At the end of each rear arm of our spraying drone, two motors sit back to back. This part joins them to the arm tube. Datum is midway between the motors: x outward, z up the rotor axis.

- Motors: feet on planes at z = ±56, each with a 44 mm pilot and four M5 threads on a 41 mm square.
- Tube: 50 mm outside, ending at x = -90, its axis through the datum and rising 3° toward the root.
- Two motor controllers, one each side, 30 mm from the tube's axis. Each has four M3 screws, 86 x 48 mm, centred 135 mm inward.
- Guards: M4 screws at x = -50, z = ±42, on both flanks at y = ±30.
- A fixed 18 mm stem on the rotor axis, its top at z = -14, hangs through the lower motor's 21 mm shaft bore.

Cables and a hose run from tube to stem. A rubber grommet, 46 mm across and 4 mm thick, sits in this part against the tube's end and grips them. Total thrust is 400 N upward. Wet, corrosive, 60,000 a year.

The motor feet are threaded from their own side, so their screws must come from inside. I leave the head open on both flanks: two 7 mm seats, 98 mm apart inside, closed only at the outer end and the throat. A driver gets in, and cables cross freely.

The tube goes 95 mm deep into a sleeve bored to 50.2 mm, which leaves 0.1 mm all round for glue. M5 threads above and below take cross screws. At the sleeve's middle the thrust makes about 400 N x 137 mm = 55 N m, which a bond this long spreads well. The sleeve is cast at 3° to the head, and pads on its flanks carry the controllers.

The stem has only 1.5 mm round it inside the turning shaft. Its shelf is therefore strutted on the lower motor's seat, so that stem and shaft lean together under load. A set screw from the outer end holds it.

It is die-cast in A380, with a slide for the socket, and the seats are milled.

CAD program (CadQuery, mm):

```python
"""Rear mount."""

import math
import cadquery as cq

SIDES = (1, -1)
DRAFT = 1.0
POD_TILT = 3  # the pod's top leans toward the root
TUBE_SEAT = 50.2
MOUNT_H, MOUNT_W, MOUNT_FLANGE, MOUNT_END, THROAT_H = 56, 30, 7, 40, 32.7
SLEEVE_FROM, SLEEVE_TO, TUBE_STOP, MOUNT_PIN_X, SLEEVE_H = -185, -85, -90, -165, 31
PILOT_D = 44
MOTOR_BOLTS = [(x, y) for x in (-20.5, 20.5) for y in (-20.5, 20.5)]
GUARD_SCREWS = [(-50, 42), (-50, -42)]
VENTS, VENT_L, VENT_W, VENT_FLOOR = [(x, y) for x in (-130, -117, -104) for y in (-22, 22)], 9, 6, 26
ESC_X = -135
ESC_SCREWS = [(x, y) for x in (-43, 43) for y in (-24, 24)]
GROMMET_D = 46
STEM_D = 18
STEM_TOP = -14
STEM_SCREW_Z = -24


def tan(degrees):
    return math.tan(math.radians(degrees))


def tilted(body):
    """Turns a body from the sleeve's frame into the mount's."""
    return body.rotate((0, 0, 0), (0, 1, 0), POD_TILT)


def turned(x, z, *radius):
    c, s = math.cos(math.radians(POD_TILT)), math.sin(math.radians(POD_TILT))
    return (x * c + z * s, z * c - x * s, *radius)


def outline(corners, y=0):
    """A closed wire at that y through corners (x, z) or (x, z, radius)."""
    points = [cq.Vector(c[0], c[1], 0) for c in corners]
    path = cq.Workplane("XZ", origin=(0, y, 0))
    for k, (p, corner) in enumerate(zip(points, corners)):
        r = corner[2] if len(corner) > 2 else 0
        start = p
        if r:
            a = (points[k - 1] - p).normalized()
            b = (points[(k + 1) % len(points)] - p).normalized()
            half = a.getAngle(b) / 2
            start = p + a * (r / math.tan(half))
            middle = p + (a + b).normalized() * (r / math.sin(half) - r)
            end = p + b * (r / math.tan(half))
        path = path.lineTo(start.x, start.y) if k else path.moveTo(start.x, start.y)
        if r:
            path = path.threePointArc((middle.x, middle.y), (end.x, end.y))
    return path.close().val()


def panel(x0, x1, z0, z1, r=0):
    return [(x0, z0, r), (x1, z0, r), (x1, z1, r), (x0, z1, r)]


def drafted(wire, depth, taper):
    """Extrudes an outline along y, narrowing by the taper."""
    far = wire.offset2D(-abs(depth) * tan(taper), "intersection")[0].moved(cq.Location((0, depth, 0)))
    return cq.Workplane(obj=cq.Solid.makeLoft([wire, far], True))


def drafted_both(wire, depth, taper):
    return drafted(wire, depth, taper).mirror("XZ", union=True)


def mount_outline(on_sleeve, on_head):
    """Corners of the upper half, those of the sleeve turned with the tube."""

    def half(s):
        return [turned(x, s * z, *r) for x, z, *r in on_sleeve] + [(x, s * z, *r) for x, z, *r in on_head]

    return outline([*half(-1), *half(1)[::-1]])


def hole(start, along, d, depth, tap=None, tap_depth=0):
    """A drilled hole with its point; threads stand at the major diameter."""
    r = d / 2
    mouth = [(tap / 2, -1), (tap / 2, tap_depth), (r, tap_depth)] if tap else [(r, -1)]
    bore = (
        cq.Workplane("XZ")
        .polyline([(0, -1), *mouth, (r, depth), (0, depth + r / tan(59))])
        .close()
        .revolve(360, (0, 0), (0, 1))
    )
    return cq.Workplane(obj=bore.val().moved(cq.Location(cq.Plane(origin=start, normal=along))))


PITCHES = {3: 0.5, 4: 0.7, 5: 0.8}  # ISO 261 coarse


def tapped(start, along, size, length):
    return hole(start, along, round(size - PITCHES[size] + 0.01, 1), length + 3 * PITCHES[size], size, length)


def mount_holes():
    holes = [hole((MOUNT_END, 0, STEM_SCREW_Z), (-1, 0, 0), 6, 8), tapped((17, 0, STEM_SCREW_Z), (-1, 0, 0), 4, 10)]
    for s in SIDES:
        holes += [tapped((x, s * MOUNT_W, z), (0, -s, 0), 4, 10) for x, z in GUARD_SCREWS]
        holes += [tilted(tapped((ESC_X + x, s * MOUNT_W, z), (0, -s, 0), 3, 10.5)) for x, z in ESC_SCREWS]
        holes.append(tilted(tapped((MOUNT_PIN_X, 0, s * SLEEVE_H), (0, 0, -s), 5, 9)))
        holes += [hole((x, y, s * MOUNT_H), (0, 0, -s), 5.5, MOUNT_FLANGE + 1) for x, y in MOTOR_BOLTS]
    return holes


inside = MOUNT_H - MOUNT_FLANGE

# Hollow body
mount = drafted_both(
    mount_outline(
        [(SLEEVE_FROM, SLEEVE_H), (SLEEVE_TO - 13, SLEEVE_H), (SLEEVE_TO - 2, THROAT_H), (-62, THROAT_H)],
        [(-41, MOUNT_H + 1, 6), (MOUNT_END, MOUNT_H + 1, 5)],
    ),
    MOUNT_W,
    DRAFT,
)
mount = mount.cut(
    drafted_both(
        mount_outline([(SLEEVE_TO, 25.2, 2), (-60, 26, 3)], [(-39, inside, 3), (MOUNT_END - 6, inside, 5)]),
        MOUNT_W,
        -DRAFT,
    )
)

# Sleeve
for s in SIDES:
    side = outline(panel(SLEEVE_FROM - 5, SLEEVE_TO + 5, -27.4, 27.4), s * 14.5)
    mount = mount.cut(tilted(drafted(side, s * 20, -2)))
mount = mount.union(
    tilted(cq.Workplane("YZ", origin=(SLEEVE_FROM, 0, 0)).circle(57 / 2).extrude(SLEEVE_TO - SLEEVE_FROM - 1))
)

# Shelf, strutted on the lower motor's seat, so that the stem leans with its shaft
shelf = [
    (-15, STEM_TOP - 13, 3),
    (-33, -inside - 2),
    (-27, -inside - 2),
    (-14, STEM_TOP - 20, 2),
    (MOUNT_END - 2, STEM_TOP - 20),
    (MOUNT_END - 2, STEM_TOP),
    (-15, STEM_TOP, 2),
]
mount = mount.union(drafted_both(outline(shelf), 15, DRAFT))
for x0, x1 in ((-11.5, 8), (17, 33)):
    mount = mount.cut(drafted_both(outline(panel(x0, x1, STEM_TOP - 16, STEM_TOP - 4, 1.5)), 15, -2))

# Screw bosses
for s in SIDES:
    for x, z in GUARD_SCREWS:
        boss = cq.Solid.makeCone(5, 5 - MOUNT_W * tan(DRAFT), MOUNT_W, cq.Vector(x, 0, z), cq.Vector(0, s, 0))
        mount = mount.union(cq.Workplane(obj=boss))
    for x, z in ESC_SCREWS:
        z0, z1 = sorted((0.85 * z, 1.24 * z))
        pad = outline(panel(ESC_X + x - 3.4, ESC_X + x + 3.4, z0, z1, 2), s * 14)
        mount = mount.union(tilted(drafted(pad, s * (MOUNT_W - 14), 1.5)))

# Grommet opening and tube seat
grommet = cq.Solid.makeCone(
    GROMMET_D / 2, GROMMET_D / 2 - 7 * tan(2), 7, cq.Vector(TUBE_STOP - 1, 0, 0), cq.Vector(1, 0, 0)
)
mount = mount.cut(tilted(cq.Workplane(obj=grommet)))
seat = (
    cq.Workplane("XY")
    .polyline(
        [
            (SLEEVE_FROM - 1, 0),
            (SLEEVE_FROM - 1, TUBE_SEAT / 2 + 1.5),
            (SLEEVE_FROM + 0.5, TUBE_SEAT / 2),
            (TUBE_STOP, TUBE_SEAT / 2),
            (TUBE_STOP, 0),
        ]
    )
    .close()
    .revolve(360, (0, 0), (1, 0))
)
mount = mount.cut(tilted(seat))

# Motor seats
for s in SIDES:
    mount = mount.cut(cq.Workplane("XY").box(110, 80, 3).translate((-5, 0, s * (MOUNT_H + 1.5))))
    mount = mount.cut(cq.Workplane("XY", origin=(0, 0, s * MOUNT_H)).circle(PILOT_D / 2).extrude(-s * 8))

# Vents, stem bore and screw holes
mount = mount.cut(
    cq.Workplane("XY", origin=(0, 0, VENT_FLOOR)).pushPoints(VENTS).slot2D(VENT_L, VENT_W).extrude(20)
)
mount = mount.cut(cq.Workplane("XY", origin=(0, 0, STEM_TOP + 1)).circle((STEM_D + 0.05) / 2).extrude(-22))
for bore in mount_holes():
    mount = mount.cut(bore)

result = mount
```
